The camera of a duct crawler looks out through the front wall of the lid. This part holds it there and carries its window. z = 0 is the front face of the camera's board, z forward.

Camera: 24 mm square board with M2 screws on a 19 mm square; a lens holder 14 mm square and 3.5 high; a lens 14 mm across that ends at z = 16.

Wall: 1.5 mm sheet with a 22.4 mm hole and two M3 screws from outside, 14 mm left and right of the axis. They reach 6.5 mm behind the sheet. The mount sits behind the wall, on sealant.

Window: 18 x 2 mm glass between two O-rings 15 x 1.5. A screw cap, M22 x 0.75, with a 1 mm lip closes it from outside, so that crews can change the glass. The tracks end 13.2 mm ahead of the wall's inner face, and the cap shouldn't stand beyond them.

IP54, air up to 60 °C, 60 a year.

Everything lies round one axis, so the mount is turned from aluminium 6061: a flange behind the wall and a nose through it.

The flange is 35 mm across, which takes the M3 screws at 14 mm from the axis, and 8.5 thick, more than the 6.5 mm they reach. The camera's four M2 threads are cut in its back. A recess 21 mm wide and 4 deep clears the corners of the square lens holder; beyond it a 15 mm bore passes the lens.

The glass starts at z = 16.5, half a millimetre ahead of the lens. Its seat is 18.5 mm wide and runs from z = 15.3 to the nose's end at 19.7. That leaves 1.2 mm for each O-ring, a squeeze of 20%, once the cap bears on the end of the nose. The seal thus doesn't depend on how hard the cap is tightened.

The nose is 22 mm across, threaded for the cap. It stands 11.2 mm ahead of the wall's inner face, 12.2 with the lip, so the tracks touch a flat wall first.

The model, in CadQuery:

```python
"""Camera mount. z = 0 is the seat of the camera's board; the nose is threaded for the bezel."""

import cadquery as cq

THREAD_PITCH = {2: 0.4, 3: 0.5, 4: 0.7, 6: 1, 8: 1.25}
CORE = {d: round(d - p, 2) for d, p in THREAD_PITCH.items()}
BREAK = 0.3
CAMERA_SCREWS = 19
CAMERA_TAP = 5.2
LENS_L = 16
EYE_FLANGE_D, EYE_FLANGE_T = 35, 8.5
EYE_D = 22
EYE_BORE = 15
EYE_ROOM_D = 21
EYE_ROOM_H = 4
EYE_SCREWS = 28
WINDOW_T = 2
WINDOW_SEAT_D = 18.5
WINDOW_Z, WINDOW_RING = LENS_L + 0.5, 1.2  # between two O-rings ISO 3601 15 x 1.5, squeezed 20%
EYE_L = WINDOW_Z + WINDOW_T + WINDOW_RING


def square(w, l=None):
    return [(sx * w / 2, sy * (l or w) / 2) for sy in (-1, 1) for sx in (-1, 1)]


def section(*points):
    """Half section of a round piece, from (diameter, z) corners."""
    return cq.Workplane("XZ").polyline([(d / 2, z) for d, z in points]).close()


seat = WINDOW_Z - WINDOW_RING
mount = (
    section((EYE_ROOM_D, 0), (EYE_FLANGE_D - 2 * BREAK, 0), (EYE_FLANGE_D, BREAK), (EYE_FLANGE_D, EYE_FLANGE_T), (EYE_D, EYE_FLANGE_T), (EYE_D, EYE_L - 0.5), (EYE_D - 1, EYE_L),
            (WINDOW_SEAT_D, EYE_L), (WINDOW_SEAT_D, seat), (EYE_BORE, seat), (EYE_BORE, EYE_ROOM_H), (EYE_ROOM_D, EYE_ROOM_H))
    .revolve(360, (0, 0, 0), (0, 1, 0))
    .faces("<Z").workplane(origin=(0, 0, 0))
    .rarray(EYE_SCREWS, 1, 2, 1)
    .hole(3)
    .faces("<Z").workplane(origin=(0, 0, 0))
    .pushPoints(square(CAMERA_SCREWS))
    .cboreHole(CORE[2], 2, CAMERA_TAP)
)

result = mount
```
